Three of these hold a small hot-water tank 60 mm below a 3 mm aluminium shelf, face to face, and leave room for its hoses between; thirty are needed a year. Each takes an M4 x 10 screw at both ends, through the shelf above and through a 1.5 mm stainless ear below, which is 16 mm wide and stands out from the tank. The filled tank weighs about 20 N and is kept at 85 °C, foam ends 9 mm from the screws' axis, and the tank has to come off for descaling with a single tool.

A tank that is taken down for descaling should hang on plain screws, so I use a round bar with a thread in each end. Undoing the three lower screws frees the tank while the bars stay on the shelf.

The bar is 10 mm aluminium, sawn to 60 mm. That leaves 3 mm of wall round an M4 thread and 4 mm to the foam. The load of about 7 N each doesn't set the diameter.

Each thread is 11 mm deep. The screws enter 7 mm through the shelf and 8.5 mm through the ear, so neither bottoms.

Aluminium conducts heat well, but the thin stainless ear stands before it. With about 8 mm of ear between tank and bar, and 60 K across it, 16 x 0.000024 x 60 / 0.008 gives about 3 W each at most.

The part in build123d (millimetres):

```python
"""Hanger."""

from build123d import *

PILLAR_D = 10
HANGER_L = 60
LOW = (Align.CENTER, Align.CENTER, Align.MIN)


def drilled(holes):
    """Holes in the open part, each (mouth, way in, diameter, depth); threads stand at their major diameter."""
    for mouth, way, d, depth in holes:
        with Locations(Plane(mouth, z_dir=way)):
            Cylinder(d / 2, depth, align=LOW, mode=Mode.SUBTRACT)


def tapped(holes, lead=4):
    """Blind threads in the open part, with the tap drill's run-on beyond them."""
    drilled(holes)
    drilled([(mouth, way, TAP_DRILL[d], depth + lead) for mouth, way, d, depth in holes])


TAP_DRILL = {3: 2.5, 4: 3.3, 5: 4.2, 6: 5, 8: 6.8, 10: 9}


def pillar_holes(length):
    return [((0, 0, 0), (0, 0, 1), 4, 11), ((0, 0, length), (0, 0, -1), 4, 11)]


length = HANGER_L

with BuildPart() as pillar:
    Cylinder(PILLAR_D / 2, length, align=LOW)
    tapped(pillar_holes(length))

result = pillar.part
```
